A battery monitor reads a busbar's voltage through this small link between a printed circuit and the bar. Measured from the aluminium bar's edge, the circuit's pad ends 0.7 mm short of it, and a chip fuse stands on the pad 12.3 mm back. The bar's top is 1.3 mm above the circuit's. Over the bar, a window 9 mm wide and 7.5 mm deep is open for a laser weld. The link is soldered to the pad first, in an oven, and has to stand there without tipping. It carries about 0.1 A, and 1.15 million are used each year.

One end is soldered to copper and the other welded to aluminium. Nickel does both, and 0.3 mm strip is ample for 0.1 A and thin enough to weld through.

The tab is 7 mm wide, 1 mm inside the window on each side. Its foot starts 10.5 mm behind the bar's edge, which leaves 1.8 mm to the fuse. It steps up 1.3 mm just before the bar and lies 6.5 mm over it.

The foot is longer than the head for a reason: the centre of mass falls about 0.7 mm inside the flat of the foot, so the tab stands by itself while the solder melts. A 1.5 mm hole in the foot lets solder rise and key it.

A fast progressive die suits over a million pieces a year. The bends have an inner radius of one thickness, 0.3 mm, and the corners are rounded to 0.8 mm.

CAD program (build123d, mm):

```python
"""Sense tab. x runs toward the bar from the circuit's middle line, so the bar's edge is at x = 33.5; z = 0 is the circuit's top."""

from collections import namedtuple
from build123d import *

BAR_T, END_BAR_T = 1.5, 2  # this tab's bar; the bars at the ends of a row of cells are thicker
BAR_BACK = 14
BAR_FRONT = 19
LUG_DROP = 15  # here it only sets how far the plan is extruded, well past the tab
FLEX_T = 0.2
TAB_W, TAB_R, TAB_TO = 7, 0.8, 40
TAB_T, TAB_BEND_R = 0.3, 0.3
TAB_FROM, TAB_KNEE = 23, 32.8  # the soldered foot reaches past the tab's centre of mass
TAB_HOLE_D, TAB_HOLE_V = 1.5, 27  # solder rises in a sense tab's hole and keys it
TAB_HEAD_R = {BAR_T: TAB_R, END_BAR_T: 2.5}  # a rounder head marks the tabs with the higher step
SENSOR_V = 23
FORK_FROM, FORK_TO, FORK_W, FORK_R = 21, 24.5, 4.5, 0.5  # the thermistor's traces leave by the open end
BAR_W = BAR_BACK + BAR_FRONT
Stamping = namedtuple("Stamping", "t bend_r path plan holes notch", defaults=[None])


def corners(x0, x1, y0, y1, r):
    return [(x0, y0, r), (x1, y0, r), (x1, y1, r), (x0, y1, r)]


def tab(bar_t, sensor):
    """It steps up from the circuit onto a bar of this thickness. A sensor tab's heel is a fork round the thermistor."""
    heel, hole = (FORK_FROM, SENSOR_V) if sensor else (TAB_FROM, TAB_HOLE_V)
    low, high, half, head_r = TAB_T / 2, TAB_T / 2 + bar_t - FLEX_T, TAB_W / 2, TAB_HEAD_R[bar_t]
    path = [(heel, low), (TAB_KNEE, low), (TAB_KNEE, high), (TAB_TO, high)]
    plan = [(heel, -half, TAB_R), (TAB_TO, -half, head_r), (TAB_TO, half, head_r), (heel, half, TAB_R)]
    fork = corners(heel - 2 * FORK_R, FORK_TO, -FORK_W / 2, FORK_W / 2, FORK_R)
    return Stamping(TAB_T, TAB_BEND_R, path, plan, [(hole, 0, TAB_HOLE_D)], fork if sensor else None)


def rounded(plan):
    """The face inside corners (x, y, radius)."""
    with BuildSketch() as shape:
        Polygon(*[(x, y) for x, y, _ in plan], align=None)
        for x, y, r in plan:
            if r:
                fillet(shape.vertices().sort_by_distance((x, y, 0))[0], r)
    return shape.face()


piece = tab(BAR_T, sensor=False)

with BuildPart() as part:
    with BuildSketch(Plane.XZ):
        with BuildLine():
            FilletPolyline(*piece.path, radius=piece.bend_r + piece.t / 2)
        trace(line_width=piece.t)
    extrude(amount=BAR_W, both=True)
    with BuildSketch():
        add(rounded(piece.plan))
        for x, y, d in piece.holes:
            with Locations((x, y)):
                Circle(d / 2, mode=Mode.SUBTRACT)
        if piece.notch:
            add(rounded(piece.notch), mode=Mode.SUBTRACT)
    extrude(amount=2 * LUG_DROP, both=True, mode=Mode.INTERSECT)

result = part.part
```
